A circuit board sits on the back of a prosthetic hand's aluminium frame and needs a cover. Datum: hand's centre line (x), top of the wrist ring (z), frame's back face (y = 0).

- Frame about 50 mm wide at z = 8 and 82 mm at z = 70. It steps up by 3.5 mm above a line from z = 69 (thumb's side) to 63. On the thick part, a 3.2 mm screw head stands 1.3 mm proud at (27.9, 68.6).
- M2 threads at (-32.6, 27.5), (25.7, 19.5), (-37.3, 65), (35, 56).
- Board 54 x 38 mm, centred on (-2, 44); wire ties reach y = 10 near (8.5, 58).
- Wrist block, 20 mm wide, up to z = 11; its upper end stands 6 mm off the frame's back face.
- Leads come with plugs fitted: 3.5 mm cable down at x = -2; 1.3 mm lead to the thumb's side at z = 36.5; signal wires at (29.3, 49.7); 1.5 mm supply wires up at x = 8.5.
- The outside harness, 3.7 mm thick, needs an anchor near (9, 15) for a 20 N tug.
- At most 16 mm high; 25 a year.

Twenty-five covers a year don't pay for a mould, so this is a resin print, made open side down with its supports inside. It is a dome with a 1.6 mm wall that rises 13 mm above the frame's back face and clears the wire ties. At its lower end it rises 8 mm, because the opening over the wrist block is 6.2 mm high: with a rise of 7 mm the rim would thin to 0.2 mm at one corner and chip. With 8 mm it keeps 1 mm there.

Plugs can't be threaded through holes, so every lead leaves by a notch that is open at the rim, and the cover is laid over finished wiring. The supply wires' notch is 1.9 mm wide, and the signal wires reach their port by a 1.5 mm slit.

The upper end laps over the frame's step with 0.1 mm to spare. A 1.6 mm lip closes it there. The four screws clamp solid pads, 2.6 mm thick under the heads, so the dome isn't loaded.

A small eye stands on the outside at (9, 15). Its opening is 3.6 mm high and passes the band of a tie round the harness. If one of its two 2.2 mm legs took a whole 20 N tug, 2 mm off the dome, it would see roughly 20 MPa, which needs a pull test.

The model, in CadQuery:

```python
"""Back cover. A shallow dome over the board. Here y = 0 is the frame's front face; its back face is at y = 3."""

import math
import cadquery as cq

LUG_IN = 10
RING_T = 4
PALM_ROWS = [(-RING_T, -18.5, 18), (0, -21, 20), (10, -28, 25.5), (20, -33.5, 29.5), (36, -38.5, 34.5), (52, -40.5, 38.3), (67, -41.3, 41), (76, -41.5, 42)]  # height, thumb side, little-finger side
PLATE_T, FRAME_T = 3, 6.5
WALL = 1.6
FRAME_STEP = [(-45, 69), (-20, 69), (0, 69), (20, 64), (46, 63)]  # the frame is full thickness above this line
COVER_ROWS = [(7.5, 8), (18, 11), (36, 13), (52, 13), (69, 10)]  # height, rise of the back cover; the first leaves a rim of 1 over the wrist block
COVER_SCREWS = [(-32.6, 27.5), (25.7, 19.5), (-37.3, 65), (35, 56)]
BOARD_AT = (-2, 44)
HARNESS_SOCKET = 5.7
SUPPLY_PADS = [(-10.5, 15.5), (-10.5, 11.5)]
SUPPLY_D = 1.5
SIGNAL_D = 1.2
USB_D = 3.5
THUMB_LEAD, LEAD_NOTCH = (-37.2, 36.5), 3.2  # x and z of the thumb's lead, and the width of its notch
HARNESS_TIE, TIE_BORE = (9, 17.4, 15), 6.4  # an eye on the cover, to which the harness is tied
FINGERS = {"index": (-30.5, 84, -4.5, 4), "middle": (-10.5, 86, -0.5, 1), "ring": (9.5, 83, 4.5, 0), "little": (29.5, 78, 10, 4)}  # x, z, splay, flexion as it stands
ANCHOR_SCREW = -9.5


def between(rows, at):
    """The row at a value of its first column, on a smooth curve that never overshoots the rows."""
    k = max(i for i in range(len(rows) - 1) if i == 0 or rows[i][0] <= at)
    rates = [[(v - u) / (b[0] - a[0]) for u, v in zip(a, b)] for a, b in zip(rows, rows[1:])]
    slopes = [rates[0], *([2 * p * q / (p + q) if p * q > 0 else 0 for p, q in zip(a, b)] for a, b in zip(rates, rates[1:])), rates[-1]]
    h = rows[k + 1][0] - rows[k][0]
    t = (at - rows[k][0]) / h
    return [(1 + 2 * t) * (1 - t) ** 2 * a + t * (1 - t) ** 2 * h * p + t * t * (3 - 2 * t) * b + t * t * (t - 1) * h * q for a, b, p, q in zip(rows[k], rows[k + 1], slopes[k], slopes[k + 1])]


def steps(first, last, count):
    return [first + (last - first) * k / (count - 1) for k in range(count)]


def full_oval(angle, fullness):
    """A point of the unit oval: fullness 2 is a circle, 4 nearly a square."""
    c, s = math.cos(math.radians(angle)), math.sin(math.radians(angle))
    r = (abs(c) ** fullness + abs(s) ** fullness) ** (-1 / fullness)
    return r * c, r * s


def half_oval(z, x0, x1, rise, fullness, base):
    """A section that rises from the plane y = base."""
    points = [cq.Vector((x0 + x1) / 2 + u * (x1 - x0) / 2, base + v * rise, z) for u, v in (full_oval(a, fullness) for a in steps(0, 180, 19))]
    return cq.Wire.assembleEdges([cq.Edge.makeSpline(points, parameters=list(range(19))), cq.Edge.makeLine(points[-1], points[0])])


def face_y(y):
    """A plane for x, z sketches that looks out of the palm."""
    return cq.Workplane("XZ", origin=(0, y, 0))


BLOCK = [(-3, -14.5), (8, -14.5), (13.5, -9), (13.5, -1), (9, 3.5), (9, 11), (PLATE_T, 11), (PLATE_T, -RING_T - 0.3), (-3, -RING_T - 0.3)]


def palm_side(z):
    return between(PALM_ROWS, z)[1:]


def anchor_screws():
    return [(x + ANCHOR_SCREW * math.sin(math.radians(splay)), z + ANCHOR_SCREW * math.cos(math.radians(splay))) for x, z, splay, _ in FINGERS.values()]


def lead_notch(x, width=LEAD_NOTCH):
    """A notch for the thumb's lead, open toward the thumb's side; x is the centre of its round end."""
    return face_y(PLATE_T).center(x - 5, THUMB_LEAD[1]).slot2D(10 + width, width).extrude(-18)


def cover_skin(wall=0.0):
    sections = []
    for z in steps(COVER_ROWS[0][0] + wall, COVER_ROWS[-1][0] + 2, 10):
        x0, x1 = palm_side(z)
        sections.append(half_oval(z, x0 + 0.3 + 1.2 * wall, x1 - 1 - 1.2 * wall, between(COVER_ROWS, z)[1] - wall + 0.5 * bool(wall), 2.2, PLATE_T - 0.5 * bool(wall)))
    return cq.Workplane(obj=cq.Solid.makeLoft(sections))


COVER_SEAT = 5.6
USB_NOTCH = 21  # its upper end
HARNESS_PORT = (29.3, BOARD_AT[1] + HARNESS_SOCKET)

cover = cover_skin().cut(cover_skin(WALL))
cover = cover.union(face_y(PLATE_T).pushPoints(COVER_SCREWS).circle(2.9).extrude(PLATE_T - COVER_SEAT - 0.8))

# it laps over the frame's step
step = face_y(FRAME_T + 0.1).polyline([*[(x, z - 0.2) for x, z in FRAME_STEP], (46, 90), (-45, 90)]).close().extrude(6)
cover = cover.cut(step)

lip = (
    face_y(FRAME_T + 0.1)
    .center(0, COVER_ROWS[-1][0] + 2 - WALL / 2)
    .rect(100, WALL)
    .extrude(-10)
    .intersect(cover_skin(WALL / 2))
)
cover = cover.union(lip)
cover = cover.cut(face_y(FRAME_T).pushPoints(anchor_screws()).circle(1.9).extrude(-1.6))

cover = cover.cut(face_y(COVER_SEAT).pushPoints(COVER_SCREWS).circle(2.2).extrude(-10))
cover = cover.cut(face_y(COVER_SEAT + 1).pushPoints(COVER_SCREWS).circle(1.2).extrude(5))

cover = cover.cut(
    cq.Workplane(origin=(0, 0, BLOCK[5][1] + 0.2 - 10))
    .box(2 * LUG_IN + 0.4, 2 * BLOCK[5][0] + 0.4, 10, centered=(True, True, False))
)

# every lead leaves by a notch that is open at the rim, so that it is laid in with its plug on
usb = face_y(PLATE_T).center(BOARD_AT[0], 0).slot2D(2 * USB_NOTCH, USB_D + 0.1, 90).extrude(-18)
harness = face_y(PLATE_T).center(*HARNESS_PORT).rect(4, 9).extrude(-18).edges("|Y").fillet(1.5)
signal = face_y(PLATE_T).center(HARNESS_PORT[0] + 7.5, HARNESS_PORT[1]).rect(15, SIGNAL_D + 0.3).extrude(-18)
supply = (
    face_y(PLATE_T)
    .center(BOARD_AT[0] - SUPPLY_PADS[1][0], BOARD_AT[1] + SUPPLY_PADS[1][1] + 10)
    .slot2D(20 + SUPPLY_D + 0.4, SUPPLY_D + 0.4, 90)
    .extrude(-18)
)
cover = cover.cut(usb).cut(harness).cut(signal).cut(supply).cut(lead_notch(THUMB_LEAD[0] + 2.6))

# the eye of the harness's tie
x, y, z = HARNESS_TIE
bar = y - TIE_BORE / 2 + 0.3
eye = (
    cq.Workplane("YZ", origin=(x, 0, 0))
    .polyline([(8, z - 4), (bar + 1.3, z - 4), (bar + 1.3, z + 4), (8, z + 4), (8, z + 1.8), (bar, z + 1.8), (bar, z - 1.8), (8, z - 1.8)])
    .close()
    .extrude(1.2, both=True)
    .cut(cover_skin(WALL / 2))
)

result = cover.union(eye)
```
